- Bends a prosthetic thumb by moving a nut inside a swinging carrier.
- Datum: the carrier's front face, on which the motor plate lies; minus runs into the carrier.
- Gear, 3 mm wide, at +2.5 to +5.5: bore 3.02 mm with a flat 1.02 mm from the axis.
- Plate bush: bore 4.02 mm, from -0.8 to +2.
- Thrust ball bearing 4 x 9 x 4 mm, against the bush, from -4.8 to -0.8.
- Carrier: a shoulder at -5.9 with a 4.2 mm hole; an open pocket from -7.5 to -32.5; then a 3 mm reamed hole to -34.5. The screw goes in from the front.
- Nut: M4 x 0.7, 7.5 mm long; it covers -30.3 to -10.7 over its travel.
- Load: 360 N toward the plate and 0.104 N m. The nut's guides have 0.03 mm of play before they take side load, up to 170 N.
- Greased, under a rubber gaiter. 200 a year.

The nut pushes the screw toward its plate, so the bearing lies between plate and collar. The collar, 7.5 mm across and 1 mm thick, also stops on the carrier's shoulder when the thumb opens, with 0.1 mm of play.

The M4 thread runs from -30.5 to -9.5, which covers the nut's whole travel. Journals and thread are both 3.97 mm, so the screw passes the 4.2 mm hole from the front and runs into the nut. Its far end is a 2.96 mm journal in the reamed hole, because side load bends the screw until the nut's guides close their play.

For that bending it is turned from 42CrMo4 bought already tempered, which is much stronger than free-cutting stainless and needs no heat treatment afterwards. Blackening and grease are enough under the gaiter.

The thread runs out in a relief 3 mm across, where 360 N gives 51 MPa. The gear sits on a 2.98 mm stub with a flat.

CAD program (FreeCAD, mm):

```python
"""Thumb lead screw."""

import FreeCAD as App
import Part
from FreeCAD import Vector

Z = Vector(0, 0, 1)
GEAR_W = 3
SHAFT_FLAT = 1
PLATE_T, GEAR_GAP = 2, 0.5
SCREW_D = 4
THRUST = (4, 9, 4)
SCREW_FLANGE = 0.8
SCREW_COLLAR = (7.5, 1)
END_PLAY = 0.1
THRUST_SEAT = SCREW_FLANGE + END_PLAY + SCREW_COLLAR[1] + THRUST[2]


def block(xs, ys, zs):
    """A box between three pairs of coordinates."""
    return Part.makeBox(xs[1] - xs[0], ys[1] - ys[0], zs[1] - zs[0], Vector(xs[0], ys[0], zs[0]))


def turned(profile):
    """Revolves the corners (radius, height) about the Z axis."""
    points = [Vector(r, 0, z) for r, z in profile]
    half = Part.Face(Part.makePolygon(points + points[:1]))
    return half.revolve(Vector(0, 0, 0), Z, 360)


GEAR_Z = PLATE_T + GEAR_GAP
GEAR_STUB = [(1.49, GEAR_Z), (1.49, GEAR_Z + GEAR_W - 0.3), (1.19, GEAR_Z + GEAR_W), (0, GEAR_Z + GEAR_W)]
JOURNAL, COLLAR_R = SCREW_D / 2 - 0.015, SCREW_COLLAR[0] / 2
THUMB_COLLAR = (END_PLAY - THRUST_SEAT, END_PLAY - THRUST_SEAT + SCREW_COLLAR[1])
THUMB_THREAD = (-30.5, -9.5)


def screw_profile(tip, root, relief, collar):
    return [*tip, (tip[-1][0], relief[0]), (root, relief[0]), (root, relief[1]), (JOURNAL, relief[1]),
            (JOURNAL, collar[0]), (COLLAR_R, collar[0]), (COLLAR_R, collar[1]), (JOURNAL, collar[1]), (JOURNAL, GEAR_Z), *GEAR_STUB]


THUMB_SCREW = screw_profile([(0, -34.3), (1.38, -34.3), (1.48, -34), (1.48, THUMB_THREAD[0]), (JOURNAL, THUMB_THREAD[0] + 0.5)], 1.5, (THUMB_THREAD[1], THUMB_THREAD[1] + 1.3), THUMB_COLLAR)

screw = turned(THUMB_SCREW)
screw = screw.cut(block((SHAFT_FLAT, 3), (-3, 3), (GEAR_Z, GEAR_Z + GEAR_W)))

result = screw.removeSplitter()
Part.show(result)
```
